Under a mower's cover this part carries the stop button, which takes 150 N, and hangs by four 4.2 mm screws at (±155, 6) and (±70, 115), with x and y from the middle of the button's pivot and z from the screw faces. The button turns on 4 mm pins at x ±57, z 17, its toes rest at y -17, z 12, its rear edge at y 77 stops at z 4, two 9.6 mm springs stand at (±20, 44) from z 20, and an M12 switch at (0, 52) bears upward at z 25; a reed sensor screws on at (-81, 6.5), z 7, a 10 x 5 mm magnet sits at (0, 6) from z -9, and two 10 mm chassis pegs at (±45, 36) need 10 mm of play before they are caught. The chassis roof lies at z -15, rain gets in, and 20,000 are needed a year.

Button, springs and switches must keep their places to each other, so one ASA moulding holds them all. Only the pin holes need slides.

- **Plate:** 3 mm, stiffened by ribs 8.5 to 12 mm high. Pressed at its rear edge, the button puts 75 N on each of two stops at x ±30, carried by screws at ±70. That is 3,000 Nmm, or about 27 MPa in the 12 mm rib with 30 mm of plate. Pressed at its front edge, y 32, it puts 57 N on each front screw. If the two front ribs ended at x ±128, 27 mm short of these screws, the bare plate there, 23 x 3 mm, would take 1,540 Nmm or about 45 MPa, which is where ASA yields. So both run on to x ±148, and the 7 mm of bare plate left sees about 12 MPa. They end there, as the tray slides 2.5 mm forward into place and longer ribs would strike the shell's screw bosses. The most is at the pins, where 57 N at 98 mm makes 5,590 Nmm, or about 32 MPa in the two ribs with 50 mm of plate. For this they are 2.4 mm thick; at 1.8 mm they would see about 41 MPa.
- **Stops:** low ribs catch the rear edge, so the full push never reaches the switch. Two more hold the toes.
- **Pivot:** lugs 3.4 mm thick with 4.2 mm holes, in which the pins turn freely.
- **Pedestals:** the switch's is hollow, 23 mm outside, and the spring posts are cored, against sink marks.
- **Underside:** rings with a 30.5 mm bore give the pegs their play. A blind cup takes the magnet from above. The front ribs and the side ribs at x ±70 shut in a trough round this cup, in which rain would stand up to 8.5 mm deep. Two 5 mm holes at (±30, 6) drain it, and 4 mm of resin over the magnet fills the cup flush.

CAD program (FreeCAD, mm):

```python
"""Stop tray. Under the raised top: it carries the stop button with its switch, the hatch's switch and the rear collision magnet.

The program has its own origin: here the button's pivot lies at y = 16 and the screw faces at z = 293."""

import math
import FreeCAD as App
import Part
from FreeCAD import Vector

DRAFT = 1
LAYER = 2.5
RIB = 1.8
LAND = 6
MID = (3.3, 4.6, 8.6)
SMALL = (2.3, 3.3, 6)
STOP_Y, STOP_Z, STOP_TRAVEL = 16, 310, 6  # the button's pivot lies well ahead of its face
FLOAT = 10
PIN_D = 4
BUTTON = [(64, 48, 3), (64, 66, 10), (48, 93, 5)]
BUTTON_Z = 305
BUTTON_TOE = -2  # ahead of the pivot, its arms rest on the tray
TRAY_Z, TRAY_SCREWS, TRAY_LUG_X = 293, [(155, 22), (70, 131)], 57
STOP_SPRING, SPRING_SEATS = (20, 60), (313, 338)
STOP_SWITCH = (0, 68)
SWITCH_Z = 318
HATCH_MAGNET, HATCH_SWITCH_Z = (-100, 22.5, 316), 300
REAR_MAGNET = (0, 22, 284)
MAGNET_SIZE = (10, 5)
TAIL_BUFFER = ((45, 52), 10, 293, 282.5)
HALL_ARM = 19


def both(half):
    """A whole outline from its left half."""
    return [*half, *((-x, y) for x, y in reversed(half) if x)]


def pair(places):
    """Each place and its mirror image."""
    return [(side * x, y) for x, y in places for side in (1, -1)]


def outline(points, level, radius=0, grow=0):
    """A wire of straights and corner radii at a level, grown outward by grow."""
    area = sum(a[0] * b[1] - a[1] * b[0] for a, b in zip(points, [*points[1:], points[0]]))
    points, ends = list(points if area > 0 else reversed(points)), []
    for before, point, after in zip([points[-1], *points], points, [*points[1:], points[0]]):
        here = Vector(*point, level)
        come, go = (here - Vector(*before, level)).normalize(), (Vector(*after, level) - here).normalize()
        turn = math.atan2(come.cross(go).z, come.dot(go))
        out = Vector(come.y + go.y, -come.x - go.x, 0).normalize()
        here = here + out * (grow / math.cos(turn / 2))
        if radius and abs(turn) > 1e-3:
            r = radius + grow * math.copysign(1, turn)
            reach = r * math.tan(abs(turn) / 2)
            ends.append((here - come * reach, here - out * math.copysign(r / math.cos(turn / 2) - r, turn), here + go * reach))
        else:
            ends.append((here,))
    edges = []
    for corner, following in zip(ends, [*ends[1:], ends[0]]):
        if len(corner) == 3:
            edges.append(Part.Arc(*corner).toShape())
        edges.append(Part.LineSegment(corner[-1], following[0]).toShape())
    return Part.Wire(edges)


def drafted(points, start, end, radius=0, draft=DRAFT):
    """An outline extruded from level start to level end, narrowing on its way by the draft."""
    first = outline(points, start, radius)
    last = outline(points, end, radius, -abs(end - start) * math.tan(math.radians(draft)))
    return Part.makeLoft([first, last], True, True)


def profile(points):
    """A half section (r, z) to revolve about z."""
    return Part.Face(Part.makePolygon([Vector(r, 0, z) for r, z in [*points, points[0]]]))


def peg(x, y, root, tip, d, draft=DRAFT):
    """A round post from root to tip, d across at its tip."""
    long = abs(tip - root)
    return Part.makeCone(d / 2 + long * math.tan(math.radians(draft)), d / 2, long, Vector(x, y, root), Vector(0, 0, math.copysign(1, tip - root)))


def hole(x, y, start, end, d):
    return Part.makeCylinder(d / 2, end - start, Vector(x, y, start))


def pilot(x, y, mouth, floor, screw):
    """The cored hole for a thread-forming screw, with its lead-in."""
    r, way = screw[0] / 2, math.copysign(1, floor - mouth)
    section = profile([(0, mouth), (r + 0.5, mouth), (r, mouth + way * 0.5), (r - abs(floor - mouth) * math.tan(math.radians(0.5)), floor), (0, floor)])
    return section.revolve(Vector(0, 0, 0), Vector(0, 0, 1), 360).translated(Vector(x, y, 0))


def seat_for(x, y, mouth, floor, d):
    """A cored seat for a rod: a lead-in, a taper, then a land without draft."""
    r, way = d / 2, math.copysign(1, floor - mouth)
    land = floor - way * min(LAND, abs(floor - mouth) - 1)
    slack = abs(land - mouth) * math.tan(math.radians(DRAFT))
    section = profile([(0, mouth), (r + slack + 0.5, mouth), (r + slack, mouth + way * 0.5), (r, land), (r, floor), (0, floor)])
    return section.revolve(Vector(0, 0, 0), Vector(0, 0, 1), 360).translated(Vector(x, y, 0))


def rib(a, b, root, tip, thick=RIB, draft=0.5):
    """A rib from a to b in plan, thick at its tip."""
    a, b = Vector(*a), Vector(*b)
    along, middle = b - a, (a + b) * 0.5
    x, z, high = along.Length / 2, thick / 2, tip - root
    grow = high * math.tan(math.radians(draft))
    solid = Part.makeWedge(-x - grow, 0, -z - grow, -z, -x, x + grow, high, z + grow, z, x)
    upright = App.Rotation(Vector(1, 0, 0), 90)
    heading = App.Rotation(Vector(0, 0, 1), math.degrees(math.atan2(along.y, along.x)))
    solid.Placement = App.Placement(Vector(middle.x, middle.y, root), heading * upright)
    return solid


def mirrored(solids):
    """These features and their mirror images."""
    return [s for solid in solids for s in (solid, solid.mirror(Vector(0, 0, 0), Vector(1, 0, 0)))]


def buffer_bore(buffer, top):
    """The room that a buffer's peg has in its ring."""
    place, d, _, rim = buffer
    return peg(*place, rim, top, d + 2 * FLOAT + 0.5, 0.5)


def tray_holes():
    start = TRAY_LUG_X - 5
    return [Part.makeCylinder((PIN_D + 0.2) / 2, 200 - start, Vector(side * start, STOP_Y, STOP_Z), Vector(side, 0, 0)) for side in (1, -1)]


def hatch_switch_place():
    """The screw of the reed switch, which lies face up under the hatch's magnet."""
    return (HATCH_MAGNET[0] + HALL_ARM, HATCH_MAGNET[1], HATCH_SWITCH_Z)


SWITCH_BARREL = (12, 12)

(ear_x, ear_y), (tail_x, tail_y) = TRAY_SCREWS
toe, back, base, edge = BUTTON_TOE - 3, BUTTON[-1][1], TRAY_Z - 3, tail_x + 8
plan = both([(50, ear_y - 10), (53, toe), (70, toe), (73, ear_y - 10), (ear_x + 8, ear_y - 10), (ear_x + 8, ear_y + 10), (edge, ear_y + 18), (edge, tail_y + 7), (tail_x - 8, tail_y + 7), (tail_x - 14, back + 14)])
turn = math.radians(STOP_TRAVEL)
rear_stop = STOP_Z - (back - STOP_Y) * math.sin(turn) - (STOP_Z - BUTTON_Z) * math.cos(turn)

tray = drafted(plan, base, TRAY_Z, 4)
solids, cuts = [], []
# the front ribs end short of the shell's screw bosses, as the tray slides forward into place
solids += [rib((-148, y), (148, y), TRAY_Z - 1, TRAY_Z + 9, 2.4) for y in (ear_y - 7, ear_y + 8)]
solids.append(rib((-tail_x, back + 9), (tail_x, back + 9), TRAY_Z - 1, TRAY_Z + 12))
for side in (1, -1):
    solids.append(rib((side * tail_x, ear_y - 7), (side * tail_x, tail_y - 11), TRAY_Z - 1, TRAY_Z + 8.5))
    solids.append(rib((side * TRAY_LUG_X, STOP_Y - 4.5), (side * TRAY_LUG_X, STOP_Y + 4.5), TRAY_Z - 1, STOP_Z + 5, 3.4))
    solids.append(rib((side * TRAY_LUG_X, BUTTON_TOE + 1.5), (side * (TRAY_LUG_X + 9), BUTTON_TOE + 1.5), TRAY_Z - 1, BUTTON_Z, 2.4))
    solids.append(rib((side * (TRAY_LUG_X + 9), BUTTON_TOE), (side * (TRAY_LUG_X + 9), ear_y - 7), TRAY_Z - 1, TRAY_Z + 8.5))
    solids.append(rib((side * 30, back - 5), (side * 30, back + 9), TRAY_Z - 1, rear_stop, 3))
    x, y = side * STOP_SPRING[0], STOP_SPRING[1]
    solids.append(peg(x, y, TRAY_Z - 1, SPRING_SEATS[0], 10))
    solids.append(peg(x, y, SPRING_SEATS[0], SPRING_SEATS[0] + 5, 7.2))
    cuts += [peg(x, y, TRAY_Z - 4, SPRING_SEATS[0] - 2, 5.5), peg(x, y, SPRING_SEATS[0] - 3, SPRING_SEATS[0] + 3, 3.2)]
# a hollow pedestal for the stop switch, and a boss for the hatch switch
solids.append(peg(*STOP_SWITCH, TRAY_Z - 1, SWITCH_Z + LAYER, 23))
cuts += [peg(*STOP_SWITCH, base - 1, SWITCH_Z, 18), hole(*STOP_SWITCH, SWITCH_Z, SWITCH_Z + LAYER, SWITCH_BARREL[0] + 0.3)]
x, y, z = hatch_switch_place()
solids.append(peg(x, y, TRAY_Z - 1, z, SMALL[2]))
cuts.append(pilot(x, y, z, base + 1.6, SMALL))
x, y, z = REAR_MAGNET  # resin fills its cup flush
solids.append(peg(x, y, TRAY_Z - 1, z - 1.5, MAGNET_SIZE[0] + 4))
cuts.append(seat_for(x, y, TRAY_Z, z, MAGNET_SIZE[0] + 0.1))
place, d, _, rim = TAIL_BUFFER
solids += mirrored([peg(*place, TRAY_Z - 1, rim, d + 2 * FLOAT + 5)])
cuts += mirrored([buffer_bore(TAIL_BUFFER, TRAY_Z)])
cuts += [hole(*p, base, TRAY_Z, MID[1]) for p in pair(TRAY_SCREWS)]
cuts += [hole(*p, base, TRAY_Z, 5) for p in pair([(30, ear_y)])]  # these drain the trough round the magnet

tray = tray.multiFuse(solids).removeSplitter().cut(cuts).removeSplitter()
result = tray.cut(tray_holes())
Part.show(result)
```
